This part finishes the top edge of an electrically heated bowl for glass flasks. It holds down the edges of a glass cloth and of the knitted wire screen over it, and keeps an air outlet open. We build 1,500 heaters a year, with one in each.

Heights are from the screen's top face, radii from the bowl's axis. The cloth's edge lies under the screen out to radius 134 mm, on soft wool. The screen then turns down over a round aluminium cover, with a 1 mm corner, to an outside radius of 135.4 mm. Six equally spaced 3.3 mm holes pass through screen and cover, 6 mm down.

A plastic case surrounds all this, its wall at radius 143 mm. Its rim reaches in to radius 118 mm, where its underside is 6.1 mm up; between radii 122 and 124 mm it is about 8.4 mm up. Cooling air leaves under that rim, even when someone leans on it. Normally nothing hot may touch it.

If the wool settles, the edges may carry the flask's full 60 N. Heating cords at 450 °C end about 20 mm below. Liquids spill here.

One piece of sheet can do both jobs: clamp the soft edges and prop the case's rim. I use 0.6 mm stainless 304, which stands the heat and the spills. It is laser cut and bent, as 1,500 a year would hardly repay a press tool, then buffed free of burrs and blackened.

The flat ring, from radius 125 to 133.5 mm, presses screen and cloth onto the wool. Six lugs bend down outside the screen, with a 3.3 mm hole in each for a rivet through screen and cover. Shared evenly, the flask's full weight puts 60 / 6 = 10 N on each rivet. The lugs' 0.4 mm inside bend, which soft 304 takes, clears the screen's 1 mm corner. They are flat and 14 mm wide, so their edges stand only 0.2 mm off the round.

Twelve lugs bend up from the ring's outer edge, 15° to either side of the riveted ones and 70 mm apart, so a leaning palm meets at least one. They stand at radius 134.4 mm, right above the cover's wall. The plastic is 5.6 mm up there and their tops are 4.5 mm up, 1.1 mm short of it. A rim pressed onto them hinges at the case's wall, so its inner edge sinks 1.1 x (143 - 118) / (143 - 134.4) = 3.2 mm and still leaves about 3 mm for air.

On the ring's inner edge, at radius 123.5 mm, the upright lugs would stand 134 - 123.5 = 10.5 mm inside the cover's wall, over soft wool. Even beside a rivet, the 14 mm wide strip yields (at 210 MPa) under 14 x 0.6² / 6 x 210 / 10.5 = 17 N, and a leaning palm can bring 100 N. Thicker sheet alone would not help, as the cover's wall has to take the same moment: 14 mm of its 0.8 mm soft aluminium yields (at about 100 MPa) under 14 x 0.8² / 6 x 100 / 10.5 = 14 N, and three times that width under 43 N.

Above the wall, a 100 N push on the rim's inner edge puts up to 100 x 25 / 8.6 = 291 N on one lug, which squeezes it with only 291 / (14 x 0.6) = 35 MPa. The lug bears on the wall's inner edge, 0.4 mm inside its own middle, which bends its foot with 291 x 0.4 / (14 x 0.6² / 6) = 139 MPa. Together that is 174 MPa, below the sheet's 210 MPa. The cover's wall, loaded as far off its middle, would get 26 + 78 = 104 MPa if only 14 mm of it helped, which is about its yield, but a third of that over three times the width. The tight bend matters here: it leaves the lug's foot 0.05 mm above the wall's inner edge, where a 0.8 mm bend would leave 0.2 mm, and the rim's edge sinks three times as far as the lug. The case is the weaker side: the same 35 MPa presses on its polypropylene, which yields at about 30 MPa cold and at less when warm, so a lug may dent it. Each 0.1 mm of dent lets the rim's edge sink 0.3 mm more, and the rim's own bend inside the lugs adds to that. The 1.1 mm gap is small for a formed case, so it must be measured on the first ones, and the first ring needs a 100 N push on the rim above one lug, with the heater hot, to measure the gap left for air.

CAD program (CadQuery, mm):

```python
"""Rim ring. Clamps the edges of screen and glass cloth. Its upright lugs stand right above the cover's wall, 1.1 clear of the case's rim, and keep a push from closing the air gap."""

import cadquery as cq

RIVET_HOLE = 3.3
MESH_T = 0.6
COVER_R = 134
COVER_T = 0.8
RING_T, RING_IN, RING_OUT, RING_BEND, LUG_W = 0.6, 125, 133.5, 0.4, 14  # a wider bend would hold the upright lugs off the cover's wall
SPACER_LUGS, SPACER_TURN, SPACER_LUG_R, SPACER_LUG_H = 12, 15, COVER_R + COVER_T / 2, 4.5  # turn: degrees from a riveted lug
RIVET_LUGS, RIVET_LUG_H, RING_RIVET_DROP = 6, 12, 6

HEM_R = COVER_R + COVER_T + MESH_T
middle, half = (RING_IN + RING_OUT) / 2, RING_T / 2


def bent_lug(r, end):
    """A bent lug toward -y: out of the ring to the middle radius r, then up or down to end."""
    d = half if end > 0 else -half  # up or down
    outer = (-(r + half), half - d)
    inner = (-(r - half), half + d)
    return (
        cq.Workplane("YZ")
        .polyline([
            (-middle, outer[1]),
            outer,
            (outer[0], end),
            (inner[0], end),
            inner,
            (-middle, inner[1]),
        ])
        .close()
        .extrude(LUG_W / 2, both=True)
        .edges(cq.selectors.NearestToPointSelector((0, *outer)))
        .fillet(RING_BEND + RING_T)
        .edges(cq.selectors.NearestToPointSelector((0, *inner)))
        .fillet(RING_BEND)
    )


ring = cq.Workplane("XY").circle(RING_OUT).circle(RING_IN).extrude(RING_T)

for count, turn, r, end in ((SPACER_LUGS, SPACER_TURN, SPACER_LUG_R, SPACER_LUG_H), (RIVET_LUGS, 0, HEM_R + half, -RIVET_LUG_H)):
    lug = bent_lug(r, end)
    for k in range(count):
        ring = ring.union(lug.rotate((0, 0, 0), (0, 0, 1), turn + k * 360 / count))

rivet_hole = (
    cq.Workplane("XZ", origin=(0, -(HEM_R + RING_T), -RING_RIVET_DROP))
    .circle(RIVET_HOLE / 2)
    .extrude(-1)
)
for k in range(RIVET_LUGS):
    ring = ring.cut(rivet_hole.rotate((0, 0, 0), (0, 0, 1), k * 360 / RIVET_LUGS))

result = ring
```
